The skins of a drone's centre wing meet at the trailing edge. Something has to join them there, so that the wing becomes a closed tube and resists twisting.

Measured forward from the trailing edge:
- the ribs end at 29 mm;
- the gap between the skins' flat inner faces is 5.2 mm at 29 mm, 1.9 mm at 10 mm, and almost nothing at the edge;
- the gap is lopsided, mostly above the chord plane.

The panel is 516.5 mm long, and its skins are 1.2 mm plywood, glued on last. Twist: 20 N m in flight, 80 N m if the rear legs touch down first, in a box that encloses about 5,000 mm² at its smallest. Keep it light, as it sits far aft. One per wing half: four a year.

At worst the twist makes a shear flow of 80,000 / (2 × 5,000) = 8 N/mm along the trailing edge. A glue face 19 mm wide carries that at about 0.4 MPa, so width isn't critical and light wood will do.

Cedar is light, glues well and saws cleanly. The piece is a plain strip with two bevelled faces, 516.5 mm long, the same from end to end. No mould or carving is involved.

The section starts at the ribs, 4.9 mm thick, and tapers to 1.6 mm at 10 mm from the trailing edge. Each face leaves 0.15 mm for glue. Carried on to the edge, the strip would thin to nothing and break in handling. The bevels are unequal because the gap is.

The part in build123d (millimetres):

```python
"""Trailing wedge. x runs along the span from the strip's middle, y aft from a line 19.5 mm ahead of the trailing edge, z up from the chord plane."""

import math
from build123d import *

CUT = Mode.SUBTRACT
FOOTED = (Align.CENTER, Align.CENTER, Align.MIN)
GLUE = 0.15  # bond line
CLEAR = {2: 2.2, 2.2: 2.4, 2.9: 3.1, 3: 3.4, 4: 4.5, 5: 5.5}  # clearance holes
SKIN, SKIN_RIM = 1.2, GLUE / 2
WEDGE_Y = (236, 255)  # the strip that closes the centre wing's trailing edge
HINGE_Y, HINGE_Z, HINGE_GAP = 215, 3, 1
SURFACE_CHORD, SURFACE_HALF, SURFACE_NOSE, SURFACE_SHOULDER, SURFACE_TAIL = 50, 5.5, (0.5, 2.4), 3, 0.8
REAR_HALF, WEB_DEPTH = 5.7, 8
TRAILING_Y = HINGE_Y + SURFACE_CHORD
WING_REAR = (HINGE_Y - HINGE_GAP, REAR_HALF + HINGE_Z, REAR_HALF - HINGE_Z)
CENTRE_ROWS = [(83, -34, 4.5, 23, 9, *WING_REAR), (599.5, 2, 4, 20, 8, *WING_REAR)]
OUTER_ROWS = [(2, 2, 4, 20, 8, *WING_REAR), (760, 110, 2.4, 13, 5, *WING_REAR)]
AILERON_SPAN, AILERON_HORN, AILERON_HINGES = (58, 759), 290, (110, 350, 700)
STAB_HALF = 581.5
ELEVATOR_SPAN, ELEVATOR_HINGES = (1, 578), (-230, -50, 50, 230)
FIN_FOOT = 78
FIN_TOP = 590
RUDDER_SWEEP = 13.5
RUDDER_HORN = 212
RUDDER_HINGES = (50, 190, 330, 480)
HORN_SCREW_Y = 11
HINGE_SHANK = 12
HINGE_HOLE = 4.1


def sin(angle):
    return math.sin(math.radians(angle))


def cos(angle):
    return math.cos(math.radians(angle))


def tan(angle):
    return math.tan(math.radians(angle))


def mix(a, b, share):
    return tuple(u + (v - u) * share for u, v in zip(a, b))


AILERON_DROOP = math.degrees(math.asin(HINGE_Z / SURFACE_CHORD))
RUDDER_L = (FIN_TOP - FIN_FOOT) / cos(RUDDER_SWEEP)


def rod(diameter, start, end, mode=Mode.ADD):
    """A round boss or hole between two points."""
    way = Vector(end) - Vector(start)
    with Locations(Plane(start, z_dir=way)):
        Cylinder(diameter / 2, way.length, align=FOOTED, mode=mode)


def half_section(points, plane=Plane.XZ):
    with BuildSketch(plane) as section:
        Polygon(*points, align=None)
    return section.sketch


def foil(row, side, wall, start=0, stop=None):
    """One face of an aerofoil as (y, z), from start to stop behind the leading edge, or to the rear edge; wall moves it inward."""
    _, lead, nose, crown, belly, rear, top, bottom = row
    high, end = (crown, top) if side > 0 else (belly, bottom)
    full, blunt = (high - 0.4 * end) / 0.38, math.sqrt(2 * nose * (rear - lead))
    first, last = (math.sqrt(back / (rear - lead)) for back in (start, stop or rear - lead))

    def point(t):
        return Vector(lead + (rear - lead) * t * t, t * t * end + t * (1 - t * t) * (full + (blunt - full) * (1 - t * t) ** 8))

    points = []
    for k in range(15):
        t = first + (last - first) * k / 14
        way = (point(t + 1e-6) - point(t)).normalized()
        moved = point(t) + Vector(way.Y, -way.X) * wall
        points.append((moved.X if stop or k < 14 else rear, side * moved.Y))
    return points


def height_at(points, y):
    return next(mix(a, b, (y - a[0]) / (b[0] - a[0]))[1] for a, b in zip(points, points[1:]) if a[0] <= y <= b[0])


def wedge_height(y, side):
    """The bond line inside the flat rear part of a centre skin."""
    return height_at([foil(CENTRE_ROWS[0], side, SKIN + GLUE)[-1], (TRAILING_Y, side * (SKIN_RIM - GLUE))], y)


SURFACE_SECTION = [(SURFACE_NOSE[0], -SURFACE_NOSE[1]), (SURFACE_SHOULDER, -SURFACE_HALF), (SURFACE_CHORD, -SURFACE_TAIL),
                   (SURFACE_CHORD, SURFACE_TAIL), (SURFACE_SHOULDER, SURFACE_HALF), SURFACE_NOSE]
WEB_HALF = REAR_HALF - SKIN - GLUE
WING_WEB_SECTION = [(-HINGE_GAP - WEB_DEPTH, -WEB_HALF - 0.2), (-HINGE_GAP, -WEB_HALF), (-HINGE_GAP, WEB_HALF), (-HINGE_GAP - WEB_DEPTH, WEB_HALF + 0.9)]
STAB_WEB_SECTION = [(-HINGE_GAP - WEB_DEPTH, -WEB_HALF - 0.8), (-HINGE_GAP, -WEB_HALF - 0.1), (-HINGE_GAP, WEB_HALF + 0.1), (-HINGE_GAP - WEB_DEPTH, WEB_HALF + 0.8)]
EDGE_SECTION = [(GLUE - HINGE_GAP + SURFACE_HALF * tan(AILERON_DROOP), -SURFACE_HALF), *SURFACE_SECTION[2:4], (GLUE - HINGE_GAP - SURFACE_HALF * tan(AILERON_DROOP), SURFACE_HALF)]
EDGE_SPAN = (OUTER_ROWS[0][0], AILERON_SPAN[0] - 1.5)
ELEVATOR_X, EDGE_X = sum(ELEVATOR_SPAN) / 2, sum(EDGE_SPAN) / 2
CENTRE_MIDDLE, WEDGE_AT = (CENTRE_ROWS[0][0] + CENTRE_ROWS[1][0]) / 2, sum(WEDGE_Y) / 2
WEDGE_SECTION = [(y - WEDGE_AT, round(wedge_height(y, side), 2)) for side in (-1, 1) for y in WEDGE_Y[::-side]]
STRIPS = {"aileron": (SURFACE_SECTION, AILERON_SPAN, AILERON_HINGES, AILERON_HORN, 0),
          "elevator": (SURFACE_SECTION, [x - ELEVATOR_X for x in ELEVATOR_SPAN], ELEVATOR_HINGES, 0, 0),
          "rudder": (SURFACE_SECTION, (0, RUDDER_L), RUDDER_HINGES, RUDDER_HORN, RUDDER_SWEEP),
          "edge": (EDGE_SECTION, [x - EDGE_X for x in EDGE_SPAN], (), None, 0),
          "wedge": (WEDGE_SECTION, [row[0] - CENTRE_MIDDLE for row in CENTRE_ROWS], (), None, 0),
          "left web": (WING_WEB_SECTION, (OUTER_ROWS[0][0], OUTER_ROWS[1][0]), AILERON_HINGES, None, 0),
          "right web": (WING_WEB_SECTION, (-OUTER_ROWS[1][0], -OUTER_ROWS[0][0]), [-x for x in AILERON_HINGES], None, 0),
          "stab web": (STAB_WEB_SECTION, (-STAB_HALF, STAB_HALF), [way * ELEVATOR_X + x for way in (1, -1) for x in ELEVATOR_HINGES], None, 0)}


def point(place, x=0, y=0, z=0):
    return [round(v, 3) for v in (place * Pos(x, y, z)).position]


name = "wedge"

section, ends, hinges, horn, mitre = STRIPS[name]
with BuildPart() as stock:
    extrude(half_section(section, Plane.YZ.offset(ends[0] - 20)), amount=ends[1] - ends[0] + 40, dir=(1, 0, 0))
    for x, keep in zip(ends, (Keep.TOP, Keep.BOTTOM)):
        split(bisect_by=Plane((x, 0, 0), z_dir=(cos(mitre), -sin(mitre), 0)), keep=keep)
    for x in hinges:
        rod(HINGE_HOLE, (x, -HINGE_SHANK, 0), (x, HINGE_SHANK + 1, 0), CUT)
    if horn is not None:
        rod(CLEAR[2.9], (horn, HORN_SCREW_Y, -10), (horn, HORN_SCREW_Y, 10), CUT)

result = stock.part
```
